On a machine base, a gantry carriage runs on a profile rail and is driven by a pinion on a rack. We need the seat for both along the right-hand 1,440 mm, on top of a 90 mm square steel tube in a welded frame, which won't be straight. From the seat's left end and front edge: the tube's front side lies 13 mm back. The rail is 28 mm wide, its axis 58 mm back, with M8 screws every 80 mm from 40 to 1,400 mm. The rack's back face lies 20 mm from the front edge. Its M6 screws lie 11 mm back, every 100 mm from 50 to 1,050 mm. The rail presses down with up to 3.6 kN. The pinion, in front of the rack, drives it with 3 kN at peak and pushes it backwards with 1.2 kN. Rail and rack must be parallel. The mill faces 1.5 m in one setting; 150 seats a year.

Rail and rack must agree with each other more than with the frame, so both should be located by one cut. I weld on a flat steel bar, 90 mm wide and 20 mm thick, and mill it afterwards to 15 mm. The spare metal, 5 mm over the seats and 2 mm over the strip between them, absorbs the welding distortion. At 1,440 mm it is finished in a single setting.

The mill leaves a strip standing between the two seats, 24 mm wide and 3 mm high. The rack's back bears on its front side and the rail on its rear side. The pinion pushes the rack towards the strip, so 1.2 kN goes into solid metal and not into the M6 screws.

All threads go right through the 15 mm: eighteen M8 for the rail and eleven M6 for the rack.

CAD program (CadQuery, mm):

```python
"""Right rear pad. The seat's left end is at x = 1450, its front edge at y = 642 and its underside at z = 0."""

import cadquery as cq


def row(first, pitch, count):
    return [first + k * pitch for k in range(count)]


LENGTH = 2900
CAP_T = 10
PAD_T = 15
X_RAIL_Y = (260, 700)
REAR_PAD_Y = (642, 732)
X_RAIL_HOLES = row(50, 80, 36)
GUIDE = {30: (28, 26, 8, 14, 12, 60, 45, 97, 70, 40, 40, 8, 10)}
MODULE = 2
RACK, RACK_L, RACK_HOLE_Y = 24, 2400, -13
RACK_HOLES = row(50, 100, RACK_L // 100)
X_RACK_Y, X_RACK_X = 640, 2550
X_DATUM, X_DATUM_H = (X_RACK_Y + RACK - MODULE, X_RAIL_Y[1] - GUIDE[30][0] / 2), 3  # a strip between the rack and the master rail, which both bear on it


def block(xs, ys, zs):
    return cq.Workplane(origin=(xs[0], ys[0], zs[0])).box(xs[1] - xs[0], ys[1] - ys[0], zs[1] - zs[0], centered=False)


def pad(xs, ys, rail_y):
    """Half of a rail seat, milled flat after welding, with the datum strip. Threads are at their major diameter."""  # in halves for the gantry mill's table
    rail_holes = [(x, rail_y) for x in X_RAIL_HOLES if xs[0] < x < xs[1]]
    # the rack is turned half round, so its holes run back from its right end
    rack_holes = [(X_RACK_X - x, X_RACK_Y - RACK_HOLE_Y) for x in RACK_HOLES if xs[0] < X_RACK_X - x < xs[1]]
    return (
        block(xs, ys, (0, PAD_T))
        .union(block(xs, X_DATUM, (PAD_T, PAD_T + X_DATUM_H)))
        .copyWorkplane(cq.Workplane(origin=(0, 0, PAD_T)))
        .pushPoints(rail_holes)
        .hole(8, PAD_T)
        .pushPoints(rack_holes)
        .hole(6, PAD_T)
    )


def make_right_rear_pad():
    return pad((LENGTH / 2, LENGTH - CAP_T), REAR_PAD_Y, X_RAIL_Y[1])


result = make_right_rear_pad()
```
